The nut at the back of our plug is turned by hand, up to 4 N·m, to close a ring of fingers on the cable. Sheaths are 11.5 to 21 mm. Measure from the end face of the housing's tail, with the nut just touching the fingers.

- **Tail:** male thread 46 x 2.5, 15.5 mm long; bore 40.3 mm at the end, narrowing to 39.6 deeper in.
- **Neck ahead of the thread:** 45 mm, up to a 50.8 mm tube that begins 27.5 mm ahead of the end face.
- **Click on the neck:** a sprung tooth, tip radius 24.45 mm, 16.7 to 23.2 mm ahead of the end face. Use it to keep the nut's setting under vibration.
- **Fingers:** their outer corners stand at 17.7 mm radius, 1.6 mm behind the end face. They open to 21.2 mm and must move in by 4.9 mm to touch the thinnest sheath, and by at least 1.5 mm more to bite.

Wet or gloved hands, drops, -25 to +40 °C. 200,000 a year.

More than 6 mm of closing has to come from a short travel. A 39° cone gives up to 8.5 x tan 39° = 6.9 mm in 8.5 mm, or 3.4 turns. It narrows from 36.4 mm to a 22 mm entry, which passes the 21 mm sheath. The cone sits on an inner collar that enters the tail's bore, so cone and thread overlap and the nut is only 29 mm long.

In the mouth are 25 saw teeth, 47.8 mm across their tips, so the click engages by 0.55 mm. One tooth is 2.5 / 25 = 0.1 mm of travel. The flanks are steep against unscrewing. The teeth lie outside the thread's 46 mm, so the tail passes them.

Twelve slanted ridges, 1.4 mm high at the back and fading toward the mouth, give the hand its hold. The back is hollowed round the cone to avoid a thick section.

PA6 V0 withstands drops. In the mould, ridges and teeth hold the nut while the thread's core unscrews.

The model, in FreeCAD:

```python
"""Gland nut. The origin is the centre of its mouth and +z points ahead, out of the mouth.
With the nut just touching the fingers, the end face of the housing's tail is at z = -18.
NUT_AT and HOUSING_L are measured from the housing's front rim."""

import FreeCAD as App
import Part
from FreeCAD import Vector
from math import cos, degrees, radians, sin, sqrt, tan

DRAFT = 0.6
PLAY = 0.2
WALL = 2.3
EDGE = 0.5
LEAD_IN = 0.9
TAIL_BORE = 39.6
HOUSING_L = 96.5
GLAND_THREAD = 46
NUT_AT, NUT_L, NUT_D, NUT_BACK_D = 78.5, 29, 51.8, 53.4
RIDGES, RIDGE_AT, RIDGE_L, RIDGE_H, RIDGE_TWIST = 12, 26, 17, 1.4, (1, 13, 20)
NUT_TRAVEL, CONE_AT, CONE_D, CONE_ANGLE, ENTRY_D, HOLLOW_L = 8.5, 19, 36.4, 39, 22, 4.5
NUT_DEPTH = HOUSING_L - NUT_AT + NUT_TRAVEL
CONE_SLOPE = tan(radians(CONE_ANGLE))
CONE_END = CONE_AT + (CONE_D - ENTRY_D) / 2 / CONE_SLOPE
TEETH, TEETH_TIP_D, TEETH_ROOT_D, TEETH_L, TEETH_FLANK = 25, 47.8, 49.2, 10.5, 35
FLANK_SLOPE = tan(radians(TEETH_FLANK))


def polar(radius, angle, z=0):
    return Vector(radius * cos(radians(angle)), radius * sin(radians(angle)), z)


def rounded(corners, radii):
    """The closed XZ profile through these corners, rounded where radii names one; the last stays sharp."""
    points = [Vector(x, 0, z) for x, z in corners]
    edges, at = [], points[-1]
    for i, point in enumerate(points):
        radius = radii.get(corners[i])
        if radius is None:
            edges.append(Part.makeLine(at, point))
            at = point
            continue
        to_last = (points[i - 1] - point).normalize()
        to_next = (points[i + 1] - point).normalize()
        half = to_last.getAngle(to_next) / 2
        start = point + to_last * (radius / tan(half))
        end = point + to_next * (radius / tan(half))
        middle = point + (to_last + to_next).normalize() * (radius / sin(half) - radius)
        edges += [Part.makeLine(at, start), Part.Arc(start, middle, end).toShape()]
        at = end
    return Part.Wire(edges)


front, back, cone, entry = NUT_D / 2, NUT_BACK_D / 2, CONE_D / 2, ENTRY_D / 2
hollow = (cone - PLAY, HOLLOW_L - NUT_L), (entry + WALL + HOLLOW_L * CONE_SLOPE, HOLLOW_L - NUT_L)
steep = degrees((TEETH_ROOT_D - TEETH_TIP_D) / TEETH_TIP_D / FLANK_SLOPE)

# A saw tooth that twists and sinks toward the mouth
sections = []
for share, crest in zip((0, 0.5, 1), RIDGE_TWIST):
    base = front + (back - front) * (1 - share * RIDGE_L / RIDGE_AT)
    heel = 360 / RIDGES - 1
    height = RIDGE_H * (1 - share) - 0.1 * share
    z = share * RIDGE_L - RIDGE_AT
    flank = [polar(base + height, crest, z), polar(base - 1, crest - 1, z),
             polar(base - 1, heel, z), polar(base - 0.1, heel, z)]
    chord = flank[0] - flank[-1]
    sagitta = base - sqrt(base ** 2 - (chord.Length / 2) ** 2)
    middle = (flank[0] + flank[-1]) * 0.5 + Vector(-chord.y, chord.x, 0).normalize() * sagitta
    arc = Part.Arc(flank[-1], middle, flank[0]).toShape()
    sections.append(Part.Wire(Part.makePolygon(flank).Edges + [arc]))
ridge = Part.makeLoft(sections, True, False, False, 8)

# The closing cone enters the housing's tail, and the back is hollowed round it
section = rounded(
    [(TEETH_ROOT_D / 2 + PLAY, 0), (front, 0), (back, -RIDGE_AT), (back - EDGE, -NUT_L), (cone, -NUT_L),
     *hollow, (entry + WALL, -NUT_L), (entry, -NUT_L), (entry, -CONE_END), (cone, -CONE_AT),
     (TAIL_BORE / 2 - PLAY / 2, -CONE_AT), (TAIL_BORE / 2, -NUT_DEPTH),
     (GLAND_THREAD / 2, -NUT_DEPTH), (GLAND_THREAD / 2, -2 * LEAD_IN)],
    {(back - EDGE, -NUT_L): 2, (front, 0): EDGE, (entry, -NUT_L): EDGE, hollow[0]: EDGE, hollow[1]: EDGE})
nut = Part.Face(section).revolve(Vector(0, 0, 0), Vector(0, 0, 1), 360)
nut = nut.multiFuse([ridge.rotated(Vector(0, 0, 0), Vector(0, 0, 1), n * 360 / RIDGES)
                     for n in range(RIDGES)]).removeSplitter()

# Saw teeth for the click, steep against unscrewing
points = [polar(diameter / 2, n * 360 / TEETH + angle) for n in range(TEETH)
          for diameter, angle in ((TEETH_ROOT_D, 0), (TEETH_TIP_D, steep))]
mouth = Part.makePolygon(points + points[:1])
floor = mouth.makeOffset2D(-TEETH_L * tan(radians(DRAFT)), 2)
floor.translate(Vector(0, 0, -TEETH_L))
nut = nut.cut(Part.makeLoft([mouth, floor], True, True))

result = nut
Part.show(result)
```
